Background: three inductive sensors in the side of a slide's base report home and both travel limits. A target on the moving carriage has to trip them.

Heights count from the base's underside, y outward from the slide's middle.

- Carriage: a flat face looking down at height 64, reaching to y 100, with two M3 threads at y 95, 16 apart along the travel.
- Sensors: faces flush with the base's side at y 85, centred at heights 15 and 27. Range on mild steel is 2.5 mm.
- Soft strips beside the sensors stand 0.5 proud of that side.
- The target must cover 30 mm along the travel at both heights.
- The customer's beam begins at height 0.
- Its distance from the sensors must be adjustable after fitting.
- Speed 200 mm/s, chips and splashes, 800 a year.

Mild steel gives these sensors their full range, so the flag is DC01 sheet, 1.2 thick, laser cut, bent once and zinc plated against splashes.

Its foot lies under the carriage and its blade hangs down at y 86.5. That is 1.5 mm from the sensors, inside their 2.5 mm range, and still 1 mm clear of the soft strips.

The blade is 30 long and reaches down to height 10. It covers both sensor rows and stays above the beam. Its lower corners are rounded by 3 mm.

The foot has two slots, open at its outer edge. With the screws loose the gap can be set anywhere up to 2.5 mm. With the gap at 1.5 the foot ends at y 99.5, within the carriage's edge, so nothing sticks out to catch.

The model, in CadQuery:

```python
"""Flag. Its foot lies under the carriage, and its blade hangs past both rows of sensors.

x runs along the travel from the flag's middle, y from the slide's middle and is negative on this side, and z is the height.
"""

import cadquery as cq

WIDTH = 170
CLEAR = {3: 3.4, 4: 4.5, 5: 5.5, 6: 6.6, 8: 9}
NECK_Z = (64, 78)  # the first is the height of the carriage's lower face
SHEET_T = 1.2
BEND_R = 1.2
BEND_OUT = BEND_R + SHEET_T
FLAG_X, FLAG_L, FLAG_LOW, FLAG_R = 41, 30, 10, 3  # FLAG_X is its place along the carriage
FLAG_GAP, FLAG_SHIFT = 1.5, 1  # to the sensors' faces; its slots let it be set
FLAG_Y, FLAG_FOOT_Y, FLAG_SCREW_Y = -WIDTH / 2 - FLAG_GAP, -99.5, -95
FLAG_SCREWS = [(FLAG_X + s * 8, FLAG_SCREW_Y) for s in (-1, 1)]

top, out = NECK_Z[0], FLAG_Y - SHEET_T
flag = (
    cq.Workplane("YZ")
    .moveTo(FLAG_Y, FLAG_LOW)
    .lineTo(FLAG_Y, top - BEND_OUT)
    .tangentArcPoint((FLAG_Y - BEND_OUT, top), relative=False)
    .lineTo(FLAG_FOOT_Y, top)
    .lineTo(FLAG_FOOT_Y, top - SHEET_T)
    .lineTo(out - BEND_R, top - SHEET_T)
    .tangentArcPoint((out, top - SHEET_T - BEND_R), relative=False)
    .lineTo(out, FLAG_LOW)
    .close()
    .extrude(FLAG_L / 2, both=True)
    .edges("|Y")
    .edges("<Z")
    .fillet(FLAG_R)
)

# open slots
slot_length = 2 * (FLAG_SCREW_Y + FLAG_SHIFT - FLAG_FOOT_Y) + CLEAR[3]
slots = (
    cq.Workplane("XY", origin=(0, 0, top))
    .pushPoints([(x - FLAG_X, FLAG_FOOT_Y) for x, y in FLAG_SCREWS])
    .slot2D(slot_length, CLEAR[3], 90)
    .extrude(-SHEET_T)
)

result = flag.cut(slots)
```
